Sixty roofs a year are wanted for the upper link of a camera lift, to cover a 6 mm harness between its two side plates. Plastic parts must fit a space of 380 x 285 x 380 mm.

Measure along the link from the elbow pivot, up from the pivots' line, and sideways from the middle plane. Both plates are 6 thick, and their edges are 20 up. Their inner faces lie 13 to each side; the near plate steps out from 13 to 52 between 205 and 105 along. The far plate has a crest that slopes up from 104 and from 465 along, and stands 33 up between about 130 and 445.

Both plates have 3.2 mm holes at 265 and 385 along, 12 up. The harness enters at the elbow end, 42 to the near side. Up to about 100 along, a gear case fills the middle out to 29 on the near side, and the link swings past it.

The roof has to follow a plate that steps sideways, and to dodge a gear case, so I print it in PA12 and paint it. It runs from 16 to 440 mm along the link. At 424 mm it is longer than the space allows, but lying slanted at 35 degrees it takes about 352 x 250 mm.

It is a shallow lid, 11 mm high with 2.5 mm walls and 5 mm rounded edges. The near side follows the plate's step. The far side lies 0.1 mm inside the far plate, where the crest covers it. Near the elbow the lid is notched back to 31 mm from the middle plane, which keeps it 2 mm off the gear case. The end wall there has a 10 mm wide opening for the harness.

At each pair of holes a block reaches down between the plates, with 0.1 mm of play on each side. A PA12 print can come out 0.3 mm too wide, and paint adds to that, so the blocks and the lid's far side stay unpainted, and the blocks are filed to 25.8 mm where they bind. Tapping screws enter it from both sides, so the top stays free of screws and the blocks locate the lid.

These two blocks can't hold down its elbow end, which reaches 249 mm past the nearest of their screws: on them alone, 10 N from a hand or the harness would lift it by at least 25 mm. So a third block stands under the roof at 95 mm along, 9 mm wide and from 46 to 51.9 mm to the near side, which leaves the harness 1 mm. It too has only 0.1 mm of play to the near plate, so it stays unpainted, and is filed where it binds before its insert goes in. An M3 x 10 button-head screw holds it through the near plate, and runs into a brass insert 4 mm long, melted into the block. Only 79 mm of the lid now reach past a screw, and the same 10 N lifts the end by about 3 mm. A tapping screw won't do here: at 9.5 mm only 3.4 mm of it enters the block, most of that its point, and at 13 mm it reaches the harness. The near plate needs a new 4 mm hole for this screw at 95 mm along, 12 up, which I ask of that plate's designer.

CAD program (build123d, mm):

```python
"""Upper trim. Lies on the near cheek's edge, inside the far cheek's crest, and roofs the harness. The cheeks are the link's two side plates.

Drawn from the elbow pivot, with y up and z to the near side. x runs against the link: 16 along is x = -16. The finished part is turned by 35 degrees about z.
"""

from build123d import *

DOWN = (Align.CENTER, Align.CENTER, Align.MAX)
PILOT = {2.9: 2.3, 3.5: 2.8}  # holes for screws that form their thread in plastic
WALL = 2.5  # printed covers


def grid(xs, ys):
    return [(x, y) for x in xs for y in ys]


def pair(size, about=0):
    return about - size, about + size


def up(points, z):
    """Places at height z that look along +z."""
    return [Pos(x, y, z) for x, y in points]


def outline(corners):
    """A flat face through corners (x, y) or (x, y, radius)."""
    with BuildSketch() as flat:
        Polygon(*[c[:2] for c in corners], align=None)
        for x, y, radius in (c for c in corners if len(c) > 2):
            fillet(flat.vertices().sort_by_distance((x, y, 0))[0], radius)
    return flat.sketch


def drilled(diameter, depth):
    Cylinder(diameter / 2, depth, align=DOWN, mode=Mode.SUBTRACT)


def block(xs, ys, zs, mode=Mode.ADD):
    with Locations((sum(xs) / 2, sum(ys) / 2, sum(zs) / 2)):
        Box(abs(xs[1] - xs[0]), abs(ys[1] - ys[0]), abs(zs[1] - zs[0]), mode=mode)


def rounded_slab(plane, corners, height, edge, inset):
    """A slab on plane with its upper edge rounded, smaller by inset on every side but the lower one."""
    with BuildPart() as slab:
        with BuildSketch(plane):
            add(outline(corners))
            offset(amount=-inset)
        extrude(amount=height - inset)
        fillet(slab.faces().sort_by(Axis(plane.origin, plane.z_dir))[-1].edges(), edge - inset)
    return slab.part


def hollowed(shape, wall=WALL):
    """A cover from a function that gives its shape at an inset."""
    return shape(0) - shape(wall)


SHIM = 1
PLATE_W = 12  # half the thickness of the plates that sit between the cheeks at the link's two pivots
CHEEK_T = 6
CHEEK_W = PLATE_W + SHIM  # a cheek's inner face
COVER_TURN = 35  # the long covers are drawn slanted, to lie in the printer's room
CASE_W = 29
UPPER_HALF = 20
JOGGLE = (-105, -205)
JOGGLE_W = 52
TRIM, TRIM_T, TRIM_NOTCH, TRIM_SCREWS = (-16, -440), 11, -112, grid((-265, -385), [12])
HARNESS_W = 42
END_SCREW, END_BLOCK, INSERT_HOLE = (-95, 12), (46, JOGGLE_W - 0.1), (4, 5)  # x and y; the block's z; diameter and depth for a brass insert M3, 4 long

near, far, notch = JOGGLE_W + CHEEK_T, 0.1 - CHEEK_W, CASE_W + 2
plan = [(TRIM[0], notch, 6), (TRIM[0], near, 6), (JOGGLE[0], near, 40), (JOGGLE[1], CHEEK_W + CHEEK_T, 40), (TRIM[1], CHEEK_W + CHEEK_T, 12), (TRIM[1], far, 12),
        (TRIM_NOTCH - 24, far, 12), (TRIM_NOTCH + 8, notch, 12)]
with BuildPart() as lying:
    add(hollowed(lambda inset: rounded_slab(Plane((0, UPPER_HALF, 0), (0, 0, 1), (0, 1, 0)), [(w, s, r) for s, w, r in plan], TRIM_T, 5, inset)))
    block((TRIM[0] - 12, TRIM[0]), (UPPER_HALF, UPPER_HALF + TRIM_T), pair(5, HARNESS_W), Mode.SUBTRACT)  # the harness goes in
    for x, y in TRIM_SCREWS:
        block(pair(4.5, x), (y - 4, UPPER_HALF + 1), (far, -far))
        block(pair(4.5, x), (UPPER_HALF, UPPER_HALF + TRIM_T - 1), (far + 5, -far))
    with Locations(up(TRIM_SCREWS, CHEEK_W)):
        drilled(PILOT[2.9], 2 * CHEEK_W)
    x, y = END_SCREW
    block(pair(4.5, x), (y - 4, UPPER_HALF + TRIM_T - 1), END_BLOCK)  # holds the elbow end down, from the near cheek
    with Locations((x, y, END_BLOCK[1])):
        drilled(*INSERT_HOLE)
with BuildPart() as trim:
    add(lying.part, rotation=(0, 0, COVER_TURN))

result = trim.part
```
